- Job: cover the service opening in the back of a reception robot, through which a technician reaches the computer.
- The opening is 190 wide and 112 high with 12 mm corners, its centre 1,032 mm above the floor on the robot's centre line.
- The back is a convex painted ABS shell. Half width × depth: 171 × 130 at height 927, 165 × 130 at 1,000, 159 × 126 at 1,060, 159 × 116 at 1,130. The sections are superellipses, with exponents of 2.7, 2.8, 2.9 and 3 at these heights. Draft then narrows each section in proportion to its depth, from nothing at the side seams to 2.5% at full depth.
- Solid blocks for 3.5 mm tapping screws lie behind the shell at x ±86, heights 958 and 1,101. The same screws hold the shell there.
- Free room on the back: from a belt's edge at 945 up to a switch at 1,139.
- It sees only hands and cleaning cloths. One per robot, 100 robots a year.

A flat lid would gape on this back, which falls away by about 24 mm toward the lid's sides. So the hatch is a curved sheet that lies on the shell with 0.1 mm for paint. ABS formed over a tool of the same surface gives that curve cheaply, and it takes the same paint as the body.

It measures 240 × 168 mm and is 2 mm thick. That laps the opening by 25 mm at the sides and 28 mm above and below, so the edge needs no rebate and the shell keeps a plain routed window.

The four 3.9 mm holes sit over the existing blocks. Each screw clamps hatch and shell together, so the hatch needs no inserts or latches of its own. The lower edge stops at 948, just clear of the belt, and the upper one at 1,116, well below the switch.

The hatch's edge stands 2.1 mm proud of the shell, where square corners would scratch a hand and catch a cloth. So the four outer corners are rounded to 12 mm, like those of the opening, and the outer edge is broken with a radius of 0.5 mm.

The model, in CadQuery:

```python
"""Hatch. z is the height above the floor. It is drawn with its outside toward -y, the robot's front, and is turned half round about z to go on the back."""

import math
import cadquery as cq

SEAT = 0.1  # between a skin and what is screwed or bonded to it
HATCH_WALL = 2
TORSO = [(721, 185, 92, 2.6, 97), (733, 185, 93, 2.6, 97), (770, 184, 103, 2.6, 85), (827, 180, 116, 2.6, 52), (880, 175, 126, 2.6, 20),
         (927, 171, 130, 2.7, 0), (1000, 165, 130, 2.8, 0), (1060, 159, 126, 2.9, 0), (1130, 159, 116, 3, 0), (1200, 161, 98, 3.3, 0),
         (1238, 162, 84, 3.4, 0), (1253, 153, 78, 3.1, 0), (1264, 108, 73, 2.4, 0), (1272, 69, 64, 2.1, 0), (1281, 59, 59, 2, 0), (1294, 58, 58, 2, 0)]
HATCH_W = 240
HATCH_Z = (948, 1116)
HATCH_R, HATCH_EDGE = 12, 0.5  # radii of its corners and of its outer edge, which hands and cloths pass
WAIST_Z = 958
CHEST_SCREWS = (1101, 1178)
BACK_SCREW_X = 86
CLEAR = {2: 2.4, 2.2: 2.6, 2.5: 2.9, 2.9: 3.4, 3: 3.4, 3.5: 3.9, 4: 4.5, 5: 5.5, 6: 6.6, 8: 9}  # clearance holes
Z = cq.Vector(0, 0, 1)
BOTH = (1, -1)


def ease(value, start, end):
    """0 at start, 1 at end, and a smooth step between."""
    t = min(max((value - start) / (end - start), 0), 1)
    return t * t * (3 - 2 * t)


def through(rows, lengths):
    """The row at s, on curves through the given rows that never overshoot. Steps go by the first column and the columns named."""
    steps = [math.hypot(b[0] - a[0], max(abs(b[i] - a[i]) for i in lengths)) for a, b in zip(rows, rows[1:])]
    rates = [[(v - u) / h for u, v in zip(a, b)] for a, b, h in zip(rows, rows[1:], steps)]
    slopes = [rates[0], *([2 * p * q / (p + q) if p * q > 0 else 0 for p, q in zip(a, b)] for a, b in zip(rates, rates[1:])), rates[-1]]

    def row(s):
        run, k = s * sum(steps), 0
        while k < len(steps) - 1 and run > steps[k]:
            run, k = run - steps[k], k + 1
        t, h = run / steps[k], steps[k]
        return [(1 + 2 * t) * (1 - t) ** 2 * a + t * (1 - t) ** 2 * h * p + t * t * (3 - 2 * t) * b + t * t * (t - 1) * h * q
                for a, b, p, q in zip(rows[k], rows[k + 1], slopes[k], slopes[k + 1])]
    return row


def oval(angle, full):
    """A point of the unit section, angle from its front: full 2 is a circle, 4 a rounded square."""
    u, v = math.sin(math.radians(angle)), math.cos(math.radians(angle))
    r = (abs(u) ** full + abs(v) ** full) ** (-1 / full)
    return r * u, r * v


def half_oval(t, full, crowd=0):
    """The front half of the unit section with draft, and a skirt past its parting. crowd draws the points to the middle."""
    u, v = oval(99 * ((1 - crowd) * t + crowd * t ** 3), full)
    return (u if v > 0 else math.copysign(1, u)) * (1 - 0.025 * v), v


torso_row = through(TORSO, (1, 2))


def torso_skin(s, t):
    z, width, depth, full, flat = torso_row(s)
    u, v = half_oval(t, full, 0.55)
    past = max(abs(u / (1 - 0.025 * v)) * width - flat, 0) / (width - flat)
    bulge = (1 - min(past, 1) ** full) ** (1 / full) if v > 0.02 else v * (width / (width - flat)) ** (1 / full)
    crotch = 0.6 * ease(z, 835, 748) * math.exp(-(width * u / 26) ** 2)
    return cq.Vector(width * u, -depth * bulge * (1 - crotch), z)


NET = (70, 53)  # sections, and points in each


def normal_of(skin, s, t, step=1e-3):
    return (skin(s, t + step) - skin(s, t - step)).cross(skin(s + step, t) - skin(s - step, t)).normalized()


def net_of(skin):
    """Points and outward normals of a skin. Moved along these, its end sections stay flat."""
    sections, count = NET
    net = []
    for i in range(sections):
        s, row = i / (sections - 1), []
        for j in range(count):
            t = 2 * j / (count - 1) - 1
            normal = normal_of(skin, s, t)
            if i in (0, sections - 1):
                normal = (normal - Z * normal.z) * (1 / max(1 - normal.z ** 2, 0.5))
            row.append((skin(s, t), normal))
        net.append(row)
    return net


def inside(skin, wall=0.0):
    """The solid within a skin, less wall all round (a negative wall adds), lofted through its sections."""
    wires = []
    for row in net_of(skin):
        points = [p - n * wall for p, n in row]
        edge = cq.Edge.makeSpline(points, parameters=list(range(len(points))))
        wires.append(cq.Wire.assembleEdges([edge, cq.Edge.makeLine(points[-1], points[0])]))
    return cq.Workplane(obj=cq.Solid.makeLoft(wires))


def spot(skin, x, z, depth=0.0, t=0.0):
    """The plane that touches a skin at x and z, depth under it; its normal points out. The search starts from t."""
    s = min((k / 40 for k in range(41)), key=lambda s: abs(skin(s, t).z - z))
    for _ in range(30):
        p = skin(s, t)
        s += max(min((z - p.z) / ((skin(s + 1e-4, t).z - p.z) / 1e-4), 0.03), -0.03)
        t += max(min((x - p.x) / ((skin(s, t + 1e-4).x - p.x) / 1e-4), 0.08), -0.08)
    normal = normal_of(skin, s, t)
    return cq.Plane(origin=skin(s, t) - normal * depth, normal=normal)


def bore(plane, diameter, outward=6, inward=8):
    """A hole square through a wall at a spot."""
    return cq.Workplane(plane).workplane(offset=outward).circle(diameter / 2).extrude(-(outward + inward))


def hatch_screws():
    return [spot(torso_skin, side * BACK_SCREW_X, z, -2 * SEAT - HATCH_WALL) for side in BOTH for z in (WAIST_Z, CHEST_SCREWS[0])]


outline = (
    cq.Workplane("XZ")
    .center(0, sum(HATCH_Z) / 2)
    .rect(HATCH_W, HATCH_Z[1] - HATCH_Z[0])
    .extrude(200)
    .edges("|Y")
    .fillet(HATCH_R)
)

result = (
    inside(torso_skin, -SEAT - HATCH_WALL)
    .intersect(outline)
    .faces("<Y")
    .edges()
    .fillet(HATCH_EDGE)  # while the piece is still solid behind its outer face
    .cut(inside(torso_skin, -SEAT))
)
for screw in hatch_screws():
    result = result.cut(bore(screw, CLEAR[3.5]))
```
